This is the floor of the machine deck under an upright laboratory freezer, in a 32 °C room; 3,000 are needed a year. Points are x/y in mm from the cabinet's centreline and front face: walls stand against it at x ±513, y -55 and y 818, and the side walls' end flanges reach in to x ±491. M12 castors with 76 × 100 mm pads sit below at ±465/10 and ±465/760, and two of them may carry all 550 kg, 2,700 N each; above are two 24 kg compressors centred at 300/310 and 300/640 on M6 mounts 160 × 200 mm apart, M8 vessel studs at -30/370, 40/750, 60/490, -150/300, -180/580 and -180/740, M6 battery studs at -469.5/60, -290.5/60, -380/24 and -380/96, M3 board posts at x -474 and -346, y 266, 380 and 494, and M4 earth studs at -440/640, 460/130, 460/205, 460/535 and 60/125.

Two loads matter most on this floor: castors pushing up with 2,700 N, and 48 kg of compressors standing off to one side. I make it from 3 mm DC01 steel, turret-punched, folded, welded to the walls and castor pads, then powder-coated.

All four edges turn up 25 mm. A flat sheet spanning the 930 mm between castors would sag 471 × 165² × 765² / (3 × 210,000 × 1,964 × 930) = 6.5 mm under the compressors. The front and rear flanges make the section about fourteen times as stiff. They also give the walls a face to be welded to, and they stop at x ±487, 4 mm short of the side walls' end flanges.

The castor pads end 10 mm from the side walls, so little sheet has to bend between wheel and wall. Holes are 13 mm for castor stems, 7 mm for compressor mounts and 9 mm for vessel studs. The smaller ones take pressed-in studs and posts. These go in before the castor pads are welded on, because the pad at -465/10 covers half of the battery stud's hole at -469.5/60.

The model, in FreeCAD:

```python
"""Deck floor. The origin is the middle of its underside, 381.5 mm behind the cabinet's front face."""

import math
import FreeCAD as App
import Part
from FreeCAD import Vector

WIDTH = 1030
DEPTH = 820
EDGE_BREAK = 0.2  # on the panels' cut edges that a hand meets
DECK_FRONT = -55
FLOOR_T = 3
FRAME_T = 2
DECK_D, DECK_Y = DEPTH - FRAME_T - DECK_FRONT, (DEPTH - FRAME_T + DECK_FRONT) / 2
CASTOR_X, CASTOR_Y = 465, (10, 760)
COMPRESSORS = ((300, 310), (300, 640))
ACCUMULATORS = ((-30, 370), (40, 750))
SEPARATOR = (60, 490)
EXCHANGER = (-180, 660)
TANK = (-150, 300)
FEET = [(x, y) for x in (-80, 80) for y in (-100, 100)]
RELAY_BOARD = (140, 240)
RELAY_AT = (-410, 380)
BATTERY, BATTERY_AT = (151, 65, 94), (-380, 60)  # 12 V 7 Ah case
UP = Vector(0, 0, 1)


def corners(x, y):
    return [(i * x, j * y) for i in (-1, 1) for j in (-1, 1)]


EARTHS = [(-440, 640), *[(460, y - 105) for _, y in COMPRESSORS], (60, 125), (460, 130)]
RELAY_POSTS = [(RELAY_AT[0] + x, RELAY_AT[1] + y) for x, y in corners(RELAY_BOARD[0] / 2 - 6, RELAY_BOARD[1] / 2 - 6)]
RELAY_POSTS += [(RELAY_AT[0] + s * (RELAY_BOARD[0] / 2 - 6), RELAY_AT[1]) for s in (-1, 1)]
STRAP_STUDS = [(BATTERY_AT[0] + s * (BATTERY[0] / 2 + 14), BATTERY_AT[1]) for s in (-1, 1)]
BATTERY_STOPS = [(BATTERY_AT[0], BATTERY_AT[1] + s * (BATTERY[1] / 2 + 3.4)) for s in (-1, 1)]
CASTORS = [(s * CASTOR_X, y) for s in (-1, 1) for y in CASTOR_Y]
MOUNTS = [(x + u, y + v) for x, y in COMPRESSORS for u, v in FEET]
VESSEL_STUDS = [*ACCUMULATORS, SEPARATOR, TANK, *[(EXCHANGER[0], EXCHANGER[1] + k) for k in (-80, 80)]]


def holes(spots, d):
    """Cutters for the fasteners at spots."""
    return [Part.makeCylinder(d / 2, FLOOR_T + 2, Vector(x, y - DECK_Y, -1)) for x, y in spots]


def flange(edge, length, height, t, turn):
    """Bend and upright flange on the flat's edge, at an inside radius of t, turned about Z."""
    def point(x, z):
        return Vector(edge + x, -length / 2, z)

    def bend(r):
        k = r * math.sqrt(0.5)
        return Part.Arc(point(0, 2 * t - r), point(k, 2 * t - k), point(r, 2 * t)).toShape()

    section = Part.Wire([
        bend(2 * t),
        Part.makeLine(point(2 * t, 2 * t), point(2 * t, height)),
        Part.makeLine(point(2 * t, height), point(t, height)),
        Part.makeLine(point(t, height), point(t, 2 * t)),
        bend(t),
        Part.makeLine(point(0, t), point(0, 0)),
    ])
    return Part.Face(section).extrude(Vector(0, length, 0)).rotated(Vector(), UP, turn)


def pan(w, h, t, height, trim):
    """Sheet, w by h outside, on z = 0, with a flange on each side. Those along X are trimmed at each end."""
    x, y = w / 2 - 2 * t, h / 2 - 2 * t
    flat = Part.makeBox(2 * x, 2 * y, t, Vector(-x, -y, 0))
    flanges = [flange(x, 2 * y, height, t, turn) for turn in (0, 180)]
    flanges += [flange(y, 2 * (x - trim), height, t, turn) for turn in (90, 270)]
    return flat.multiFuse(flanges).removeSplitter()


def corner(point, along, across):
    """Square section about a point, with its corners on the two faces of the edge."""
    u = Vector(across).normalize() * EDGE_BREAK
    v = along.cross(across).normalize() * EDGE_BREAK
    return Part.Face(Part.makePolygon([point + u, point + v, point - u, point - v, point + u]))


def run_along(edge):
    """A section run along a straight edge, or round a bend to just short of its flats."""
    if isinstance(edge.Curve, Part.Line):
        start, end = [v.Point for v in edge.Vertexes]
        along = end - start
        across = Vector(0, 1, 0) if abs(along.x) > 1 else Vector(1, 0, 0)
        return corner(start, along, across).extrude(along)
    centre, axis = edge.Curve.Center, edge.Curve.Axis
    first, last = edge.ParameterRange
    start = edge.valueAt(first + 0.06 * (last - first))
    spoke = start - centre
    return corner(start, axis.cross(spoke), spoke).revolve(centre, axis, math.degrees(0.88 * (last - first)))


def break_edges(sheet, t):
    """Breaks a sheet's cut edges on both faces, all but those of round holes."""
    skins = [face for face in sheet.Faces if 2 * face.Area > t * sum(edge.Length for edge in face.Edges)]
    edges = [edge for face in skins for edge in face.Edges if len(edge.Vertexes) == 2]
    rims = [edge for edge in edges if sum(edge.isSame(other) for other in edges) == 1]
    return sheet.cut([run_along(edge) for edge in rims]).removeSplitter()


as_cut = False

floor = pan(WIDTH - 2 * FRAME_T, DECK_D, FLOOR_T, 25, 20)
cutters = []
for spots, d in ((CASTORS, 13), (MOUNTS, 7), (BATTERY_STOPS + STRAP_STUDS, 6), (VESSEL_STUDS, 9), (RELAY_POSTS, 4.2), (EARTHS, 4)):
    cutters += holes(spots, d)
floor = floor.cut(cutters)
if not as_cut:
    floor = break_edges(floor, FLOOR_T)

result = floor
Part.show(result)
```
